In a leak test fixture, a valve body is slid back by hand until it meets this upright face. Two pins then hold it while seals press on its ends.

- Measure from the fixture's middle and from the floor that the piece stands on.
- The body is 96 mm long. Its back covers heights from 18 to 102, but a lug on its top reaches back over this piece with its underside at 96.
- Two hardened 6 mm pins sit 8 mm deep in a post behind and stand 24 mm out of it, at (±23, 81). The last 12 mm of them must enter the body.
- The post is 88 wide and 96 high, with M4 threads at heights 53, 71 and 89 on its middle line, and two 2 mm air outlets at (±10, 76).
- One seal can arrive first and push sideways with 563 N at height 62, 21 mm in front of this face.
- Chips and some oil; 20 a year.

The face is a datum, so nothing may stand out from it except the pins. The plate is 96 x 95.5 x 12 mm: as wide as the body, 0.5 mm below the lug's underside, and thick enough to leave 12 mm of pin for the body. Level with the lug would be too high: the lug would have no gap, and on a plate only 0.1 mm over size it would catch and stop the body short of the face. The post behind is 96 high and would catch the lug next, so its designer is asked to bring it down to 95.8 mm. The lug then slides clear of both, and has only 0.2 mm to give before the post backs it.

If one seal pushes first, each pin carries half of 563 N sideways and 563 x 19 / 46 = 233 N up or down, together 365 N. The plate steadies the pins close to the body. But the push lies in front of the face, 37 mm from the middle of the pins' seats in the post, and the plate's middle is only 10 mm from there. So each hole bears up to 365 x 37 / 10 = 1350 N. Over 6 x 12 mm of hole that is 19 MPa, which mild steel takes. The pin holes are reamed, so the pins' heads slip through with hardly any play.

Three M4 screws on the middle line hold it. Their heads sink 5 mm, 1 below the face. Two 2 mm holes continue the post's air outlets, so the jets blow at the body's back.

Milled from plate and zinc-plated.

CAD program (CadQuery, mm):

```python
"""Nest plate. Drawn lying, its face on z = 0 and its back below."""

import cadquery as cq

SIDES = (-1, 1)
CLEAR = {3: 3.4, 4: 4.5, 5: 5.5, 6: 6.6, 8: 9, 10: 11}
COUNTERBORE = {3: 6.5, 4: 8, 5: 9.5, 6: 11, 8: 14}
DOWEL = 6
PART_PINS = [(s * 23, 19) for s in SIDES]
FIX_T = 16
SEAL_Z = 78
NEST = (96, 95.5, 12)  # its top lies 0.5 below the body's lug
NEST_SCREWS = (53, 71, 89)
NEST_PINS = [(x, SEAL_Z - FIX_T + z) for x, z in PART_PINS]
JET_X = 10
JET_Z = 76
JET_D = 2

width, height, t = NEST
plate = (
    cq.Workplane("XY")
    .box(width, height, t, centered=(True, False, False))
    .translate((0, 0, -t))
    .faces(">Z")
    .workplane(origin=(0, 0, 0))
    .pushPoints(NEST_PINS)
    .hole(DOWEL)
    .pushPoints([(s * JET_X, JET_Z) for s in SIDES])
    .hole(JET_D)
    .pushPoints([(0, y) for y in NEST_SCREWS])
    .cboreHole(CLEAR[4], COUNTERBORE[4], 5)
)

result = plate
```
